Rear half of a small drone's tilting camera head. It closes the head and holds the servo that turns it 90°, from level to straight down.

Datum: the tilt axis along x; y to the rear, z up; millimetres.
- The front half ends at y 0: 24.6 wide, 20 high, corners 3.8, wall 1.2. Only its two tongues go further, to y 1.0 inside this part: x ±2, and z 7.5 to 8.6 above and below the axis. It has bosses for 1.7 x 5 tapping screws at (x 7.2, z 6.2) and (-7.2, -6.2).
- Journals Ø5.85 enter on the axis from both sides; each is shared with the front half. The drums that carry them begin at x ±12.5.
- Servo: x -6.4 to 9.6, y -3.6 to 9.9, z ±3.1. It is glued in and gives up to 10 N mm.
- A hull wall stands 13.4 behind the axis, and the head sways 1.2 on its soft mount.
- Light matters, since the mount is tuned for 10 g in all.
- 100,000 a year.

The head must turn in front of a wall, with 13.4 - 1.2 = 12.2 mm left after sway. So the shell tapers from 20 high at the joint to 7.4 at the back, 11 behind the axis. Its farthest edge then swings at about 11.6.

It is moulded in ABS with walls of 1.0 to 1.2, and everything draws along y. The sides carry half-round notches of 6.0, which make the journals' bearings together with the front half; no separate bush is needed.

Ribs above and below grip the servo, and another stands behind its end with 0.05 to spare, so the glue isn't left to carry the torque alone.

The two screws sit in opposite corners, where their wells just pass the servo. Each head seats 1.2 from the joint. A 5 mm screw therefore has 3.8 of thread in the front half's boss, and the long well is only a way in for the screwdriver.

The part in build123d (millimetres):

```python
"""Camera back."""

import math
from functools import cache
from build123d import *

WALL = 1.2
DRAFT = 1.0
CLEAR = 2.0
HEAD_ROOM = 3.7
HEAD_BACK = [(0, 24.6, 20, 3.8), (4.5, 24.4, 18.8, 3.6), (8.8, 24.2, 14.0, 3), (11, 24, 7.4, 2.2)]
BACK_ROOM = [(-0.01, 22.2, 17.6, 2.6), (4.2, 22, 16.4, 2.4), (8, 21.8, 12.2, 1.8), (10, 21.6, 6.8, 0.6)]
JOURNAL_D = 6
HEAD_SCREWS, HEAD_SCREW_Y = [(7.2, 6.2), (-7.2, -6.2)], 1.2  # x, z
SERVO = (16, 13.5, 6.2)
SERVO_X = 9.6


def belt(circles):
    """A closed line, counter-clockwise, round circles (x, y, radius); a negative radius is a hollow."""
    spans, edges = [], []
    for (x0, y0, r0), (x1, y1, r1) in zip(circles, circles[1:] + circles[:1]):
        way = math.atan2(y1 - y0, x1 - x0) - math.acos(max(-1, min(1, (r0 - r1) / math.hypot(x1 - x0, y1 - y0))))
        out = Vector(math.cos(way), math.sin(way))
        spans.append((Vector(x0, y0) + out * r0, Vector(x1, y1) + out * r1, Vector(-out.Y, out.X)))
    for (_, arrive, heading), (leave, end, _) in zip(spans[-1:] + spans, spans):
        if (leave - arrive).length > 1e-6:
            edges.append(Edge.make_tangent_arc(arrive, heading, leave))
        edges.append(Edge.make_line(leave, end))
    return Wire(edges)


def outline(corners, inset=0.0):
    """A polygon through corners (x, y) or (x, y, radius), moved inward by inset."""
    if sum(a[0] * b[1] - b[0] * a[1] for a, b in zip(corners, corners[1:] + corners[:1])) < 0:
        corners = corners[::-1]
    circles = []
    for before, here, after in zip(corners[-1:] + corners, corners, corners[1:] + corners[:1]):
        a, b = (Vector(here[:2]) - Vector(before[:2])).normalized(), (Vector(after[:2]) - Vector(here[:2])).normalized()
        radius = math.copysign(here[2], a.cross(b).Z) if len(here) > 2 else 0
        radius = radius and math.copysign(max(abs(radius) - inset * math.copysign(1, radius), 0.2), radius)
        centre = Vector(here[:2]) + Vector(-a.Y - b.Y, a.X + b.X) * ((inset + radius) / (1 + a.dot(b)))
        circles.append((centre.X, centre.Y, radius))
    return belt(circles)


def oblong(x, y, width, length, radius=0):
    return [(x + i * width / 2, y + j * length / 2, radius) for i, j in ((1, -1), (1, 1), (-1, 1), (-1, -1))]


def rise(height, degrees):
    return abs(height) * math.tan(math.radians(degrees))


def skin(sections, plane=Plane.XY, ruled=True):
    """A solid through (height, closed line) pairs."""
    return Solid.make_loft([line.moved(plane.location * Pos(0, 0, z)) for z, line in sections], ruled)


def prism(corners, z0, z1, draft=DRAFT, inset=0.0, plane=Plane.XY):
    """An outline drawn from z0 to z1, narrowing toward z1 by the draft."""
    if not draft:
        return Solid.extrude(Face(outline(corners, inset)).moved(plane.location * Pos(0, 0, z0)), plane.z_dir * (z1 - z0))
    return skin([(z0, outline(corners, inset)), (z1, outline(corners, inset + rise(z1 - z0, draft)))], plane)


def peg(x, y, d, z0, z1, draft=0.5, plane=Plane.XY):
    """A round boss or core pin that has the diameter d at its tip z1."""
    at = Plane(plane.from_local_coords((x, y, z0)), plane.x_dir, plane.z_dir * math.copysign(1, z1 - z0))
    return Solid.make_cone(d / 2 + rise(z1 - z0, draft), d / 2, abs(z1 - z0), at) if draft else Solid.make_cylinder(d / 2, abs(z1 - z0), at)


FORWARD = Plane.XZ  # x across, y up, z toward the nose


def head_half(rows, way, inset=0.0):
    """The front (way 1) or back (-1) of the head, or the room inside it."""
    return skin([(way * (d - inset * d / rows[-1][0]), outline(oblong(0, 0, w, h, r), inset)) for d, w, h, r in rows], FORWARD, False)


def journals():
    return Solid.make_cylinder(JOURNAL_D / 2, 30, Plane.YZ.offset(-15))


@cache
def make_camera_back():
    depth = HEAD_BACK[-1][0]
    with BuildPart() as ribs:  # screw wells, and the servo's cradle
        add([peg(x, z, HEAD_ROOM + 2.1, -depth, 0, plane=FORWARD) for x, z in HEAD_SCREWS])
        for way in (1, -1):
            add([prism(oblong(x, way * (SERVO[2] / 2 + 4), 1.3, 8), -depth, -2, 0.5, plane=FORWARD) for x in (-2, 2)])
        add(prism(oblong(SERVO_X - SERVO[0] - 0.7, 0, 1.3, 5), -depth, -5, 0.5, plane=FORWARD))
        add(head_half(HEAD_BACK, -1, WALL / 2), mode=Mode.INTERSECT)
    with BuildPart() as back:
        add(head_half(HEAD_BACK, -1))
        add(head_half(BACK_ROOM, -1), mode=Mode.SUBTRACT)
        add(ribs.part)
        for x, z in HEAD_SCREWS:
            add([peg(x, z, HEAD_ROOM - 0.2, -depth - 1, -HEAD_SCREW_Y, plane=FORWARD), peg(x, z, CLEAR, -3, 1, 0, FORWARD)], mode=Mode.SUBTRACT)
        add(journals(), mode=Mode.SUBTRACT)
    return back.part


result = make_camera_back()
```
